- Function: hold the outer plate of a snap mechanism at its distance from the inner plate, and line up the two plates' bearing holes. The product is a transfer switch with two such mechanisms.
- Datum: the inner plate's face. The outer plate's near face lies 42 mm from it.
- From the inner plate a spigot, 8.47 mm in diameter, stands 3 mm proud on the spacer's axis.
- The outer plate is 2.66 mm thick and has a reamed 8.5 mm hole. An M6 screw with a 12 mm washer on its far side passes along the whole axis, and must clamp that plate tight.
- Moving parts come within 9 mm of the axis.
- Four spacers share the twist of a forced handle, 75 N m at 91 mm from their centre: 206 N sideways on each.
- Needed: eight a switch, 12,000 a year.
- Air to 50 °C, dry, with some grease.

At 12,000 a year this should come off a bar lathe complete, so it is round, in free-cutting steel, and has all its features on one axis.

The body is 12.7 mm in diameter and 42 mm long between its seats. One end has an 8.5 mm socket for the inner plate's spigot. The socket is 5.66 mm deep and the spigot enters only 3 mm, so the end face seats and the spigot never bottoms.

The other end has its own spigot, 8.47 mm in diameter, for the outer plate. It is 2.2 mm long in a 2.66 mm plate. The washer therefore clamps the plate and not the spigot's end.

A 6.6 mm hole clears the M6 screw. The body is weakest at the wall round the socket. If one end took all the bending, it would see 206 N x 42 mm / 161 mm³ = 54 N/mm².

A 0.3 mm chamfer leads the spigot into the outer plate. The socket's mouth has none: the inner plate's spigot brings its own, and the chamfer at that end only breaks the body's outer edge. The part is zinc plated, with the fits masked.

The part in OpenSCAD (millimetres):

```openscad
// Spacer. Its socket takes the inner plate's spigot, and its own spigot the outer plate.

$fn = 96;

PLATE = 2.66;
CLEAR_6 = 6.6;
PILLAR_D = 12.7;

// The spigots line the plates up, in holes reamed together with the bearing holes.
PILLAR_SPIGOT_D = 8.5;
PILLAR_SPIGOT_PLAY = 0.03;
PILLAR_SPIGOT_LONG = PLATE + 3;
PILLAR_SPIGOT_SHORT = 2.2;

BUSH_LEAD = 0.3;
MECH_OUT = 27;
MECH_IN = 15;

length = MECH_OUT + MECH_IN;
eps = 0.01;

// A bore up from the bottom face.
module bore(d, depth) {
    translate([0, 0, -eps])
        cylinder(d = d, h = depth + eps);
}

// The body and its spigot, with the outer edge chamfered at both ends.
module turned(d, length, spigot_d, reach, lead) {
    r = d / 2;
    spigot_r = spigot_d / 2;
    end = length + reach;
    rotate_extrude()
        polygon([
            [0, 0],
            [r - lead, 0],
            [r, lead],
            [r, length],
            [spigot_r, length],
            [spigot_r, end - lead],
            [spigot_r - lead, end],
            [0, end]
        ]);
}

difference() {
    turned(PILLAR_D, length, PILLAR_SPIGOT_D - PILLAR_SPIGOT_PLAY, PILLAR_SPIGOT_SHORT, BUSH_LEAD);
    bore(CLEAR_6, length + PILLAR_SPIGOT_SHORT + eps);
    bore(PILLAR_SPIGOT_D, PILLAR_SPIGOT_LONG);
}
```
